Customers connect their grippers on top of a robot's arm, at a panel set into its plastic hood. The panel has to carry a 9-pole and a 15-pole D-sub with flanges 31 and 39 mm long, two bulkhead air unions with M12 threads and two with M14, a lamp and a push button with M16 threads, and an M5 earth stud. Panel nuts are up to 22 mm across their corners.

The hood offers a recess of 149 x 119 mm with 10.5 mm corners, a window of 122 x 84 mm in its middle, and M4 inserts at x = −65, 0 and 65 and y = ±50. When the hood is lifted off, the panel must go down through that window with every line still connected. Hands push plugs in with up to 100 N. Quantity: 600 a year.

Fifteen openings of different shapes in a flat piece suit laser cutting: no tool, and a changed connector costs only a new file. The panel is 1.9 mm DC01 steel, tumbled and powder coated. The earth stud is pressed in before the coating, and its thread and a 12 mm circle round it on the underside are masked: the panel's screws end in a plastic hood, so only this stud earths it, and its lug needs bare steel. As a plain plate over the window it gives about 0.1 mm under 100 N, with the openings left out.

It measures 148 x 118 mm, with 0.5 mm of play round it in the recess. The short side matters most: at 118 mm the panel passes edgewise through the 122 mm window.

The fittings stand in two rows 50 mm apart, so fingers fit between the plugs. Along the panel come lamp and button at x = −46, the D-subs at −11, the M12 unions at 24 and the M14 unions at 49. That keeps every nut and flange clear of its neighbour and inside the window. The D-sub openings run on as slots for their screws. The earth stud sits between the two D-subs.

CAD program (OpenSCAD, mm):

```openscad
// User panel.

$fn = 96;

CLEAR_3 = 3.4;  // ISO 273 medium
CLEAR_4 = 4.5;
THIN = 1.9;
PANEL = [148, 118];
PANEL_R = 10;
PANEL_SCREWS = [for (x = [-65, 0, 65], y = [-50, 50]) [x, y]];
PANEL_ROW = 25;
LAMP_X = -46;
DSUB_X = -11;
AIR4_X = 24;
AIR6_X = 49;
UNION_4 = 12;  // thread of the tube's bulkhead union
UNION_6 = 14;
DSUB_9 = [25, 20.5];  // IEC 60807: screws, cut-out for rear mounting
DSUB_15 = [33.3, 28.8];
DSUB_CUT_H = 11.4;
LAMP_THREAD = 16;
PANEL_PLAY = 0.3;
PANEL_EARTH = [DSUB_X, 0];

PANEL_AIR_4 = both_sides([AIR4_X, PANEL_ROW]);
PANEL_AIR_6 = both_sides([AIR6_X, PANEL_ROW]);
PANEL_DSUB_9 = [DSUB_X, PANEL_ROW];
PANEL_DSUB_15 = [DSUB_X, -PANEL_ROW];
PANEL_LAMP = [LAMP_X, -PANEL_ROW];
PANEL_BUTTON = [LAMP_X, PANEL_ROW];

function both_sides(p) = [for (side = [1, -1]) [p[0], side * p[1]]];

module rounded_rectangle(size, r) {
    offset(r = r)
        square([size[0] - 2 * r, size[1] - 2 * r], center = true);
}

module holes(points, d) {
    for (p = points)
        translate(p)
            circle(d = d);
}

// The plug's shell enters the cut-out, which runs on as a slot for the two screws.
module dsub_window(dsub) {
    rounded_rectangle([dsub[1], DSUB_CUT_H], 3.3);
    rounded_rectangle([dsub[0] + CLEAR_3, CLEAR_3], 1.5);
}

linear_extrude(height = THIN)
    difference() {
        rounded_rectangle(PANEL, PANEL_R);

        translate(PANEL_DSUB_9) dsub_window(DSUB_9);
        translate(PANEL_DSUB_15) dsub_window(DSUB_15);

        holes(PANEL_SCREWS, CLEAR_4);
        holes([PANEL_LAMP, PANEL_BUTTON], LAMP_THREAD + PANEL_PLAY);
        holes([PANEL_EARTH], 5);
        holes(PANEL_AIR_4, UNION_4 + PANEL_PLAY);
        holes(PANEL_AIR_6, UNION_6 + PANEL_PLAY);
    }
```
